The foot of a robot arm, 500 a year. Z counts from the mounting face, angles from the cable entry.
- Mounting: four M10 threads on a 180 mm circle, from 45°; two 6 mm dowels on it at 90° and 270°, 6 mm proud. Keys come from above.
- First joint: disc 129.94 mm across, Z 59.7–71.7; sixteen radial M4 threads at Z 65.7, from 11.25°; 4 mm key pin at 90°. A band, 139 x 143 mm, covers the screws.
- The turning housing, 143 mm across, starts at Z 72.2.
- Cable gland: M20 x 1.5, Z 34, 28 mm collar.
- Inside: a loose cable coil 110 mm across, an M4 earth screw and an M4 clip.
- Underside cover: 160 x 2.5 mm, eight M3 screws on a 152 mm circle from 22.5°, O-ring 140 x 2; screw heads 1.7 mm high.
- Load: 390 N m tilting, 384 N m about the axis.
- Outside: an M4 earth strap. IP54.

The tilting moment puts 2 × 390 / (4 × 0.09) = 2.2 kN on the worst mounting bolt, which is little for M10. Shape and access decide more than strength.

I sand cast it in A356, upside down. The outside narrows steadily from a 202 mm rim to the 143 mm neck, and below the machined socket the bore only widens toward the underside, so the pattern draws. The gland's pad runs down into the rim for the same reason. The cost is a thick section, some 40 mm near the rim, which the foundry has to feed.

Four scallops cut into the cone give each bolt a seat 15 mm above the mounting face, with room for washer and key. The 116 mm bore clears the cable coil by 3 mm all round.

Underneath, a 5 mm recess keeps cover and screw heads off the mounting surface. A 1.6 mm rebate squeezes the O-ring by a fifth.

The model, in CadQuery:

```python
"""Base."""

import math
import cadquery as cq

SHOULDER_HEIGHT = 165.2
SEAM = 0.5  # running gap between two links
SEAT_PLAY = 0.02  # H7/h6: what locates the gear, a link's key pin, the cable tube or the tool
LEAD = 0.5
BREAK = 0.3
PITCH = {3: 0.5, 4: 0.7}
CLEARANCE = {4: 4.5, 10: 11}
SUNK_HEAD = 2.24  # ISO 10642 head, in diameters
SUNK_BELOW = 0.2
D, BRANCH_Z = 143, 93
BAND, BAND_SEAT, SPIGOT = 12, 139, 130
RADIAL = (4, 12, 16)
DOWEL = (4, 10)
BASE_D, BASE_RIM, BASE_BLEND = 202, 14, 10
BASE_HEIGHT = SHOULDER_HEIGHT - BRANCH_Z - SEAM
BASE_BORE = 116
BASE_STEP = (138, 14)
BASE_RECESS = (162, 5)
BOLT_CIRCLE = 180
BOLT_SEAT = 15
SCALLOP_R, SCALLOP_AT = 23, 97
BASE_DOWEL = (6, 16)
COVER_CIRCLE = 152
COVER_SCREWS = 8
COVER_REBATE = (144.4, 1.6)
EARTH_AT, CLIP_AT = (64, 325), (64, 270)  # radius, angle
BONDING_AT = (-38, 7)  # angle and height of the screw in the rim that takes an earth strap
GLAND_Z, GLAND_FACE, GLAND_BOSS = 34, 95, 34
GLAND_THREAD = (20, 1.5, 9)
GLAND_D = 28
NECK = BASE_HEIGHT - BAND


def underside(r, angle, z):
    """A place on the underside; its Z looks down, out of the work."""
    a = math.radians(angle)
    return cq.Location((r * math.cos(a), r * math.sin(a), z), (180, 0, 0))


def spoke(r, angle, z):
    """A place round a cylinder; its Z looks away from its axis."""
    return cq.Location((0, 0, 0), (0, 0, 1), angle) * cq.Location((r, 0, z), (0, 1, 0), 90)


def drilled(wall, places):
    """What a pattern of like holes takes out of a piece."""
    cutter = cq.Workplane("XZ").polyline([(0, 1), *wall]).close().revolve(360, (0, 0), (0, 1)).val()
    return cq.Workplane(obj=cq.Compound.makeCompound([cutter.moved(place) for place in places]))


def tapped(m, thread):
    """The half section of a blind tapped hole."""
    d = m - PITCH[m]
    depth = thread + 3 * PITCH[m]
    return [(m / 2, 1), (m / 2, -thread), (d / 2, -thread), (d / 2, -depth), (0, -depth - 0.3 * d)]


# From the underside inward: the seats of the cover, its O-ring and the earth screw
squeezed = BASE_RECESS[1] + COVER_REBATE[1]
bell = (
    cq.Workplane("XZ")
    .polyline([
        (BASE_RECESS[0] / 2, LEAD),
        (BASE_RECESS[0] / 2 + LEAD, 0),
        (BASE_D / 2, 0),
        (BASE_D / 2 - 0.5, BASE_RIM),
        (D / 2, NECK),
        (BAND_SEAT / 2, NECK),
        (BAND_SEAT / 2, BASE_HEIGHT),
        (SPIGOT / 2 + LEAD, BASE_HEIGHT),
        (SPIGOT / 2, BASE_HEIGHT - LEAD),
        (SPIGOT / 2, NECK),
        (BASE_BORE / 2, NECK),
        (BASE_BORE / 2, BASE_STEP[1]),
        (BASE_STEP[0] / 2, BASE_STEP[1]),
        (BASE_STEP[0] / 2, squeezed),
        (COVER_REBATE[0] / 2, squeezed),
        (COVER_REBATE[0] / 2, BASE_RECESS[1]),
        (BASE_RECESS[0] / 2, BASE_RECESS[1]),
    ])
    .close()
    .revolve(360, (0, 0), (0, 1))
    .edges("%CIRCLE")
    .edges(cq.selectors.RadiusNthSelector(-2))
    .fillet(BASE_BLEND)
)

# A pad for the gland that runs down into the rim, so that it draws from the sand.
gland_boss = (
    cq.Workplane("YZ", origin=(D / 2 + 1, 0, 0))
    .moveTo(-GLAND_BOSS / 2, GLAND_Z)
    .lineTo(-GLAND_BOSS / 2 - 1, BASE_RIM - 2)
    .lineTo(GLAND_BOSS / 2 + 1, BASE_RIM - 2)
    .lineTo(GLAND_BOSS / 2, GLAND_Z)
    .threePointArc((0, GLAND_Z + GLAND_BOSS / 2), (-GLAND_BOSS / 2, GLAND_Z))
    .close()
    .extrude(GLAND_BOSS)
)
draft_face = cq.Plane(origin=(GLAND_FACE + 2, 0, GLAND_Z), xDir=(0, 1, 0), normal=(1, 0, 0.03))
gland_boss = gland_boss.cut(cq.Workplane(draft_face).rect(100, 100).extrude(30))

scallops = (
    cq.Workplane("XY", origin=(0, 0, BOLT_SEAT))
    .polarArray(SCALLOP_AT, 45, 360, 4)
    .circle(SCALLOP_R)
    .extrude(BASE_HEIGHT)
)
gland_seat = cq.Workplane("YZ", origin=(GLAND_FACE, 0, GLAND_Z)).circle(GLAND_D / 2 + 1).extrude(10)
base = bell.union(gland_boss).cut(scallops).cut(gland_seat)

# base bolts
base_bolts = (
    cq.Workplane("XY", origin=(0, 0, -1))
    .polarArray(BOLT_CIRCLE / 2, 45, 360, 4)
    .circle(CLEARANCE[10] / 2)
    .extrude(BOLT_SEAT + 1.3)
)
base = base.cut(base_bolts)

# dowels
dowel_d = BASE_DOWEL[0] + 0.03
base = base.cut(drilled(
    [(dowel_d / 2, 1), (dowel_d / 2, -8), (0, -8 - 0.3 * dowel_d)],
    [underside(BOLT_CIRCLE / 2, angle, 0) for angle in (90, 270)],
))

# cover screws
base = base.cut(drilled(
    tapped(3, 8),
    [underside(COVER_CIRCLE / 2, 360 * (k + 0.5) / COVER_SCREWS, BASE_RECESS[1]) for k in range(COVER_SCREWS)],
))

# earth screw and cable clip
base = base.cut(drilled(tapped(4, 10.5), [underside(*at, BASE_STEP[1]) for at in (EARTH_AT, CLIP_AT)]))

# gland
m, pitch, length = GLAND_THREAD
gland_depth = GLAND_FACE - BASE_BORE / 2 + 1.3
base = base.cut(drilled(
    [
        (m / 2, 1),
        (m / 2, -length - 3),
        ((m - pitch) / 2, -length - 3),
        ((m - pitch) / 2, -gland_depth),
        (0, -gland_depth),
    ],
    [spoke(GLAND_FACE, 0, GLAND_Z)],
))

# joint screws
screw_r = CLEARANCE[RADIAL[0]] / 2
sunk_r = SUNK_HEAD * RADIAL[0] / 2 + SUNK_BELOW
screw_depth = (BAND_SEAT - SPIGOT) / 2 + 0.3
base = base.cut(drilled(
    [(sunk_r + 0.2, 1), (sunk_r + 0.2, 0.2), (screw_r, screw_r - sunk_r), (screw_r, -screw_depth), (0, -screw_depth)],
    [spoke(BAND_SEAT / 2, 90 + 360 * (k + 0.5) / RADIAL[2], NECK + BAND / 2) for k in range(RADIAL[2])],
))

# bonding screw
base = base.cut(drilled(tapped(4, 9), [spoke(BASE_D / 2 - 0.15, *BONDING_AT)]))

# It takes the pin in the output flange's rim, and lies under the band
key_slot = (
    cq.Workplane("XY", origin=(0, SPIGOT / 2, BASE_HEIGHT))
    .rect(DOWEL[0] + SEAT_PLAY, D - SPIGOT)
    .extrude(-((BAND + DOWEL[0]) / 2 + BREAK))
)

result = base.cut(key_slot)
```
